Feeler for a toy beetle's head, for children of eight and over.
- Seat: a blind round hole in the face, 2.6 mm deep, 0.82 mm across at the mouth and 0.76 mm at the floor. It points forward and 14° upward.
- Shape: from there the feeler sweeps up and back over the body in one smooth curve. The body's top is 20 mm above the hole's floor and 22 mm behind it, and must be cleared by 5 mm or more.
- Height: no more than 35 mm above the hole's floor.
- It must give way to a light touch, spring back, and not stab.
- The same piece has to serve left and right.
- 200,000 a year.

A feeler that yields and recovers calls for a thin plastic filament; steel wire of this length could stab or stay bent. Nylon filament of 0.7 mm fits the hole with room for glue. About 0.03 N moves the last 30 mm sideways by 10 mm.

The piece is cut to 77 mm, laid round a former and heat-set, since nylon bent cold would spring back. The first 2.9 mm stay straight, to fill the hole. A tight bend of 3.2 mm radius then turns the filament upward. Two wider arcs, of 16.4 and 34 mm radius, carry it over, and the last 29.5 mm are straight. The bends add up to 165°, so with the hole's upward tilt the tip runs almost level, about 30 mm above the hole's floor and well clear of the body.

All bends lie in one plane, so one shape serves both sides.

The model, in FreeCAD:

```python
"""Antenna."""

import math

import FreeCAD as App
import Part
from FreeCAD import Vector

ANTENNA_D = 0.7
ANTENNA_ROOT, ANTENNA_BENDS, ANTENNA_TIP = 2.9, [(42, 3.2), (99, 16.4), (24, 34)], 29.5  # bends: angle, radius


def radial(heading):
    """Unit vector from a bend's centre to the point where the run has this heading."""
    a = math.radians(heading)
    return Vector(math.sin(a), -math.cos(a), 0)


end = Vector(ANTENNA_ROOT, 0, 0)
heading = 0
run = [Part.LineSegment(Vector(0, 0, 0), end).toShape()]
for angle, r in ANTENNA_BENDS:
    centre = end - radial(heading) * r
    middle = centre + radial(heading + angle / 2) * r
    bend_end = centre + radial(heading + angle) * r
    run.append(Part.Arc(end, middle, bend_end).toShape())
    end = bend_end
    heading += angle
direction = Vector(math.cos(math.radians(heading)), math.sin(math.radians(heading)), 0)
run.append(Part.LineSegment(end, end + direction * ANTENNA_TIP).toShape())

profile = Part.Wire([Part.makeCircle(ANTENNA_D / 2, Vector(0, 0, 0), Vector(1, 0, 0))])
antenna = Part.Wire(run).makePipeShell([profile], True, False)

result = antenna
Part.show(result)
```
